This is the base of a slewing bag-stacking machine, between its round pedestal and a concrete floor.

- The pedestal, a ring of 690 mm outside diameter, is welded on centrally. On one side a bay 244 mm wide reaches 413 mm from the centre, its middle line at 148° from the plate's x axis.
- M20 floor anchors hold it. A socket must reach every nut with the pedestal in place.
- From above come a tilting moment of 4.3 kN m in any direction and a slewing torque of 3.6 kN m at peak.
- The floor space is 1,000 mm square.
- Indoors, dry and dusty.
- 60 a year.

The plate spreads a tilting moment over the floor and gives the anchors a lever. I make it 900 mm square and 25 mm thick, laser cut from S235, which welds readily to the pedestal.

Eight 24 mm holes lie on a 400 mm grid with the centre left out. That puts the nearest ones 55 mm outside the pedestal wall, room for an M20 socket, and 50 mm from the edge. None falls under the bay.

Tilting about the far edge, three anchors share 4.3 / 0.85 = 5.1 kN, or 1.7 kN each. The torque adds at most 1.1 kN of shear on a corner anchor. Between anchor and wall the plate bends with 1.7 kN × 55 mm, about 9 MPa over a 100 mm width, so strength does not set the thickness. At 25 mm the plate puts some 158 kg at floor level. The corners are rounded to 30 mm.

CAD program (CadQuery, mm):

```python
"""Floor plate."""

import cadquery as cq

FLOOR_W, FLOOR_T, ANCHOR_PITCH = 900, 25, 400


def make_floor_plate():
    row = (-ANCHOR_PITCH, 0, ANCHOR_PITCH)
    anchors = [(x, y) for x in row for y in row if (x, y) != (0, 0)]
    return (
        cq.Workplane("XY")
        .rect(FLOOR_W, FLOOR_W)
        .extrude(FLOOR_T)
        .edges("|Z")
        .fillet(30)
        .faces(">Z")
        .workplane(origin=(0, 0, FLOOR_T))
        .pushPoints(anchors)
        .hole(24)  # M20 anchors
    )


result = make_floor_plate()
```
